- Corner upright of a welded cabinet frame that holds heat exchangers, pipes and electrical boxes.
- Stands on a deck at 52 mm above the floor and carries a 40 mm wide top rail whose underside is at 2,208 mm.
- Load: 10 kN straight down, which allows for uneven sharing.
- Rails of 30 x 40 mm tube butt against one or both of its inward faces, 30 mm side across, and are welded all round.
- Doors and panels lie flush with the cabinet's outside and begin 43 mm from the corner, both ways.
- The deck has a 10 mm vent hole under it, centred 8 mm from its inward side face and midway in its depth.
- The deck's side edge, flush with the post's outer side face, is folded down with an outside radius of 8 mm.
- Indoors, black finish.
- 1,200 a year.

The post must reach from 52 to 2,208 mm, so it is 2,156 mm long, and buckling matters more than plain stress. I use 40 x 40 x 3 mm square tube in S235. Its second moment of area is about 97,000 mm⁴, which gives a pin-ended buckling load of π² x 210,000 x 97,000 / 2,156² = 43 kN against 10 kN. Direct stress is 10,000 / 431 = 23 MPa.

The 40 mm width matches the top rail, leaves 3 mm to the doors and panels, and gives 5 mm beside each 30 mm rail: 1 mm flat and 4 mm of rounded corner, which takes a 3 mm fillet weld. With a 3 mm wall, the deck's vent hole opens wholly into the bore, so welding gas and wash water can get out.

It is sawn square at both ends and has no holes of its own. The deck's fold falls away under its outer side wall, by 1.8 mm at the bore and 8 mm at the outside, and the weld there must fill this gap. It is welded in the frame jig and powder coated with the frame.

The part in CadQuery (millimetres):

```python
"""Post, lying along X with its middle at the origin; in the cabinet X points up."""

import cadquery as cq

HEIGHT = 2250
SHEET = 2
POST = 40
POST_WALL = 3
POST_R = 4
DECK_Z = 52
TOP_Z = HEIGHT - SHEET - POST
LENGTH = TOP_Z - DECK_Z
BORE = POST - 2 * POST_WALL

bore = (
    cq.Workplane("YZ")
    .rect(BORE, BORE)
    .extrude(LENGTH / 2, both=True)
    .edges("|X")
    .fillet(POST_R - POST_WALL)
)

result = (
    cq.Workplane("YZ")
    .rect(POST, POST)
    .extrude(LENGTH / 2, both=True)
    .edges("|X")
    .fillet(POST_R)
    .cut(bore)
)
```
